A toy stunt car carries a long lever over its roof. Clicked up by hand, it props the overturned car so that it tips back onto its tracks. Millimetres: x forward from midway between the axles, z up from the floor.
- Turns about x 43.8, z 28.3, from 0 to 45 degrees, on two coned trunnions: 3.1 at the root, 30 degrees a side, 1.15 long, on faces at y ±4.9.
- Clicks at 0 and 40 degrees on two sprung studs on the same faces, 2.6 at the root, 0.8 high, coned 35 degrees a side, at x 30.4, z 35.6.
- Down, it rests on the roof at x -36, z 55.2. At 45 degrees it stops on the deck near x 48, z 23.5.
- Body below: z 54.6 from x -50 to -25, 49 at x 0, 39.5 at x 22. A well beside the trunnions is 14.1 wide, floor z 24.8, and runs back to x 24.8. The foot that carries trunnions and studs fills its middle with its seat, 9.8 wide, from x 26.9 to 46.2: up to z 37.2 at the studs and 36 at x 37.6, and from there sloping down to 30.4 at x 44.8.
- Must reach behind the body's tail, x -61.
- Holds 6 N at its tail; pulled harder, it comes off unbroken and snaps back on.
- 100,000 a year.

The lever has to flex over its trunnions and survive being torn off, so it is moulded in PC-ABS, which is tough. It is 121 mm long and reaches 9 mm behind the body. The blade is about 1.6 mm thick, thinning to about 1.4 at the steep nose (2.1 measured upright), and its troughed section with turned-down edges stiffens it. It widens to about 42 mm at the tail.

Two fins under the nose carry 3 mm eyes. Their inner faces stand at y ±5.2, so the trunnions reach 0.85 mm into them: enough to hold, and shallow enough for the fins to climb the cones under overload. The fins run forward to back the stop, and backward as ribs along the narrow neck, where bending is greatest. A wall ties them together at the back.

A 2.4 mm hole in each fin takes a stud when the lever is down. At 40 degrees the studs catch under the fins' lower edge. A short post meets the roof. The tail has a window, and three teeth hang under each edge. Slides in the mould form the holes in the fins.

CAD program (build123d, mm):

```python
"""Tail lever."""

import math
from functools import cache
from itertools import accumulate
from build123d import *

HINGE_X, HINGE_Z = 43.8, 28.3  # the tail lever's axis
LEVER_LIFT, STOP_X, STOP_Z, STOP_TILT = 45, 47.7, 23.55, 9  # at full lift its nose meets the deck here
LEVER_PROP = 40  # it clicks in at this lift, and then tips an overturned car onto its tracks, unless that stands on its flat tail
DRAFT, LEAST_DRAFT = 1, 0.6
SHOULDER = [
    (-61.2, 0, 0, 0.6, 23.8, 7.5, 29.5),
    (-60.7, 11, -4, 0.6, 23.8, 7.5, 29.7),
    (-59.2, 20, -20, 0.9, 25, 7.5, 31.5),
    (-56.3, 26.3, -40, 1.8, 29, 7.5, 34),
    (-50.5, 30.4, -64, 1.9, 33.8, 8, 36.8),
    (-41.5, 32.6, -84, 1.4, 37, 9, 39),
    (-30, 33.6, -90, 1.6, 39, 10, 40.5),
    (-16, 34, -90, 1.9, 40.9, 9, 42),
    (2, 34, -90, 2.1, 43.8, 7.5, 45),
    (15, 33.3, -94, 1.7, 44.4, 6.8, 45.7),
    (25.5, 31.2, -103, 1.3, 42.2, 6.3, 43.7),
    (35, 28.2, -110, 1.1, 37.7, 6.4, 39.3),
    (43.3, 24.2, -118, 0.8, 31.8, 6.5, 33.5),
    (48.8, 20.4, -125, 0.6, 26.7, 6.4, 29.2),
    (52, 15.8, -135, 0.5, 23.2, 5.2, 26),
    (53.2, 8.5, -168, 0.5, 22.8, 2.6, 25),
    (53.4, 0, -180, 0.5, 22.8, 2.6, 25),
]
NOSE_X = SHOULDER[-1][0]
REST_X, REST_Z = -36, 55.2  # where the lever lies on the roof
LEVER = [
    (-73, 68.4, 14, 68, 18.2, 67.5, 20.6, 65.9, 14, 66.4, 18.2, 66),
    (-67, 67.4, 14, 67.1, 18, 66.8, 20.7, 65, 14, 65.5, 18, 65),
    (-62.5, 66.3, 14, 66, 17.8, 66.1, 20.8, 64, 14, 64.1, 18, 63.9),
    (-57.5, 62.2, 14, 61.9, 17.4, 65.2, 20.8, 62.8, 15, 59.2, 18.1, 62),
    (-52.5, 58.2, 14, 57.4, 17.2, 64.2, 20.7, 61.6, 16, 55.4, 18.1, 60.4),
    (-46, 59.2, 14, 57, 17, 62.7, 20.4, 60.2, 16.2, 55.3, 18, 59),
    (-35, 59.8, 13.7, 56.8, 16.4, 60.1, 19.8, 57.7, 14.7, 55.3, 17.4, 57),
    (-22, 59.3, 13.1, 56.2, 15.6, 57.3, 18.7, 55.1, 13, 54.6, 16.4, 54.8),
    (-10, 58.3, 12.5, 54.7, 14.9, 54.8, 17.6, 52.8, 12, 53.2, 15.3, 52.7),
    (2, 56.4, 11.9, 52.6, 14.1, 52.1, 16.5, 50.1, 11.2, 51.2, 14.2, 50.2),
    (14, 53.3, 11.1, 49.6, 13.3, 48.8, 15.5, 46.8, 10.3, 48.2, 13.2, 46.8),
    (24, 49.4, 10.3, 45.7, 12.5, 44.8, 14.6, 42.9, 9.4, 44.2, 12.4, 42.8),
    (32, 45, 9.6, 41.4, 11.8, 40.4, 13.8, 38.7, 8.7, 39.7, 11.6, 38.4),
    (38, 40.9, 8.7, 37.7, 10.8, 36.7, 12.8, 35.1, 7.9, 35.9, 10.6, 34.7),
    (44, 35.8, 7.4, 33.7, 9.3, 32.9, 11.2, 31.4, 6.7, 31.8, 9.1, 30.9),
    (52, 27.4, 4.9, 27.2, 6.6, 27, 8.4, 26.2, 4.6, 25.2, 6.6, 25.1),
]
SKIRT_X, SKIRT = 30, 1.3  # ahead of the teeth the edge reaches further out and down
LEVER_TAIL, LEVER_NOSE = -70.3, 50.4
WINDOW = [(-63, 0), (-63, 5), (-61.6, 12.8), (-56.5, 13.9), (-52.8, 11), (-52, 4), (-52, 0)]
TEETH = [(11.3, 15.2, 44.2, 1.8), (17.6, 14.6, 41.8, 2.8), (24, 13.9, 39.4, 3.4)]  # x, y, z and length of each tip
EYE_R, EYE_D, FIN_Y, FIN_T = 3.2, 3, 5.2, 1.4
FIN_BACK, FIN_TIE, FIN_END = 25.4, 1.1, 8  # the wall that ties the fins, and where they run out as ribs
FIN_NOSE_X, FIN_NOSE_Z, FIN_LEAVES = 49.3, 27.6, -62  # from this angle on their eyes the fins run on into the nose, and back its stop
FOOT_Y = 4.9
STUD_R = 15.3
STUD_ANGLE = 151.5
STUD_D = 2.6
STUD_CONE = 35
STUD_HOLE = 2.4
WELL_Y = 7.3


def eased(rows, count, by=1):
    """Rows at even steps of their first `by` sizes, on curves through the given rows that never overshoot them."""
    steps = [math.dist(a[:by], b[:by]) for a, b in zip(rows, rows[1:])]
    rates = [[(v - u) / h for u, v in zip(a, b)] for a, b, h in zip(rows, rows[1:], steps)]
    slopes = [rates[0], *([2 * p * q / (p + q) if p * q > 0 else 0 for p, q in zip(a, b)] for a, b in zip(rates, rates[1:])), rates[-1]]
    starts, out = [0, *accumulate(steps)], []
    for i in range(count):
        s = i * starts[-1] / (count - 1)
        k = max(j for j in range(len(steps)) if starts[j] <= s)
        t, h = (s - starts[k]) / steps[k], steps[k]
        out.append([(1 + 2 * t) * (1 - t) ** 2 * a + t * (1 - t) ** 2 * h * p + t * t * (3 - 2 * t) * b + t * t * (t - 1) * h * q for a, b, p, q in zip(rows[k], rows[k + 1], slopes[k], slopes[k + 1])])
    return out


def spline(poles, degree=2):
    spans = len(poles) - degree
    return Edge.make_bspline(poles, [0] * degree + list(range(spans + 1)) + [spans] * degree, degree)


def closed(edge, *corners):
    """A wire of that edge and straight lines back to its start."""
    way = [edge @ 1, *map(Vector, corners), edge @ 0]
    return Wire([edge, *(Edge.make_line(a, b) for a, b in zip(way, way[1:]))])


def polar(r, angle):
    return r * math.cos(math.radians(angle)), r * math.sin(math.radians(angle))


def peg(at, way, d, length, draft=DRAFT):
    """A round boss or core pin: d across at `at`, narrowing along `way`."""
    plane = Plane(at, z_dir=way)
    return Solid.make_cone(d / 2, d / 2 - length * math.tan(math.radians(draft)), length, plane) if draft else Solid.make_cylinder(d / 2, length, plane)


def post(x, y, z0, z1, d, draft=DRAFT):
    """An upright peg, d across at z0 and narrowing toward z1."""
    return peg((x, y, z0), (0, 0, z1 - z0), d, abs(z1 - z0), draft)


def pad(xs, ys, z0, z1, draft=DRAFT, r=0.0):
    """A block between two x and two y at z0, narrowing toward z1, with corners of radius r."""
    face, way = Face.make_rect(abs(xs[1] - xs[0]), abs(ys[1] - ys[0])), (0, 0, abs(z1 - z0))
    face = face.fillet_2d(r, face.vertices()) if r else face
    return Plane((sum(xs) / 2, sum(ys) / 2, z0), (1, 0, 0), (0, 0, z1 - z0)) * (Solid.extrude_taper(face, way, draft) if draft else Solid.extrude(face, way))


def about(middle, size):
    return middle - size / 2, middle + size / 2


@cache
def lever_form(depth):
    """All that lies under the lever's top (depth 0), its underside (1) or a face between them."""
    sections = []
    rows = eased(LEVER, 33)
    rows[1:-1] = [[(u + 2 * v + w) / 4 for u, v, w in zip(*three)] for three in zip(rows, rows[1:], rows[2:])]  # evened out
    for x, crown, yt, zt, yr, zr, ye, ze, yk, zk, yg, zg in rows:
        dip, thick = crown - zt, 1.6 + 0.5 * max(x / LEVER_NOSE, 0)
        top = [(0.45 * yt, crown), (0.8 * yt, crown - 0.55 * dip), (yt - 0.4, zt), (yt + 0.4, zt), (yr - 0.5, zr + 0.1), (yr + 1.2, zr), (ye, ze + 0.9), (ye + 2.2, ze - 2.2)]
        under = [(0.43 * yt, crown - thick), (0.75 * yt, crown - 0.55 * dip - thick), (yk - 0.8, zk), (yk + 0.4, zk), (yg - 0.4, zg), (yg + 0.8, zg), (ye - 0.2, ze - 0.3), (ye + 2.4, ze - 4.3)]
        half = [(a + (c - a) * depth, b + (d - b) * depth) for (a, b), (c, d) in zip(top, under)]
        poles = [(x, -y, z) for y, z in half[::-1]] + [(x, y, z) for y, z in half]
        sections.append(closed(spline(poles), (x, half[-1][0], 15), (x, -half[-1][0], 15)))
    return Solid.make_loft(sections)


def mirrored_outline(left, stretches):
    """A smooth outline in plan from the poles of its left half, as an upright prism."""
    line = spline([(x, y, 20) for x, y in left] + [(x, -y, 20) for x, y in left[-2::-1]])
    return Solid.extrude(Face(Wire([line.trim(k / stretches, (k + 1) / stretches) for k in range(stretches)])), (0, 0, 55))


def lever_plan():
    skirt = lambda x: SKIRT * (x > SKIRT_X) * min((LEVER_NOSE - x) / 19, 1)
    edge = [(r[0], r[6] + skirt(r[0])) for r in eased(LEVER, 51) if LEVER_TAIL + 6 < r[0] < LEVER_NOSE - 4]
    return mirrored_outline([(LEVER_TAIL, 0), (LEVER_TAIL, 7), (LEVER_TAIL + 1.3, 15), (LEVER_TAIL + 3.6, 20.5), *edge, (LEVER_NOSE - 2.2, 9.2), (LEVER_NOSE - 0.5, 6), (LEVER_NOSE, 2.5), (LEVER_NOSE, 0)], 10)


STUD_X, STUD_Z = HINGE_X + polar(STUD_R, STUD_ANGLE)[0], HINGE_Z + polar(STUD_R, STUD_ANGLE)[1]
FIN_LOW = HINGE_Z + polar(STUD_R, STUD_ANGLE + LEVER_PROP)[1] + STUD_D / 2 - (FIN_Y - FOOT_Y) * math.tan(math.radians(STUD_CONE))  # the edge that the studs prop


def lever_teeth():
    with BuildPart() as teeth:
        for s in (1, -1):
            for x, y, z, long in TEETH:
                with BuildSketch(Plane((x, s * (y - 0.9), z), z_dir=(0.3, 0, 1))):
                    RectangleRounded(long, 1.3, 0.4)
                with BuildSketch(Plane((x + 0.2, s * (y - 1), z + 4.2), z_dir=(0.38, 0, 1))):
                    RectangleRounded(long + 3.4, 1.9, 0.4)
                loft(ruled=True)
    return teeth.solids()


def lever_fins():
    """Two fins with the hinge's eyes, tied at the back; they run on as ribs and stiffen the blade's neck."""
    foot, top, lean = HINGE_Z - EYE_R, 55, math.tan(math.radians(LEAST_DRAFT))
    grow = (top - foot) * lean
    with BuildPart() as fins:
        with BuildSketch(Plane.XZ):
            with Locations((HINGE_X, HINGE_Z)):
                Circle(EYE_R)
            ahead, up = polar(EYE_R, FIN_LEAVES)
            Polygon((HINGE_X, FIN_LOW), (HINGE_X + ahead, HINGE_Z + up), (FIN_NOSE_X, FIN_NOSE_Z), (FIN_NOSE_X + 0.5, top), (FIN_END, top), (FIN_END, 53), (FIN_BACK - 0.2, 42.5), (FIN_BACK, FIN_LOW), align=None)
        extrude(amount=WELL_Y, both=True)
        add(pad((0, NOSE_X), about(0, 2 * (FIN_Y + FIN_T + grow)), top, foot, LEAST_DRAFT), mode=Mode.INTERSECT)
        add(pad((FIN_BACK + FIN_TIE, NOSE_X), about(0, 2 * FIN_Y), foot, top, LEAST_DRAFT), mode=Mode.SUBTRACT)
        add(pad((0, FIN_BACK + 0.1), about(0, 2 * FIN_Y), foot, top, LEAST_DRAFT), mode=Mode.SUBTRACT)
        add(lever_form(0.5), mode=Mode.INTERSECT)
    return fins.part


def fin_holes(s, reach=WELL_Y):
    """The eye and the detent's hole in one fin, drawn out to y = reach."""
    return [peg((x, s * FOOT_Y, z), (0, s, 0), d, reach - FOOT_Y, 0) for x, z, d in ((HINGE_X, HINGE_Z, EYE_D), (STUD_X, STUD_Z, STUD_HOLE))]


def lever_stop():
    """What is cut from under the nose, so that its tip meets the deck at full lift."""
    return Pos(HINGE_X, 0, HINGE_Z) * Rot(0, -LEVER_LIFT, 0) * Pos(STOP_X - HINGE_X, 0, STOP_Z - HINGE_Z) * Rot(0, STOP_TILT, 0) * pad(about(0, 8), about(0, 24), 0, -3, 0)


with BuildPart() as lever:
    add(lever_form(0))
    add(lever_plan(), mode=Mode.INTERSECT)
    add([lever_form(1), mirrored_outline(WINDOW, 4)], mode=Mode.SUBTRACT)
    add([*lever_teeth(), lever_fins(), post(REST_X, 0, REST_Z + 3.6, REST_Z, 2.6, 2)])  # the post lies on the roof
    add([*fin_holes(1), *fin_holes(-1), lever_stop()], mode=Mode.SUBTRACT)

result = lever.part
```
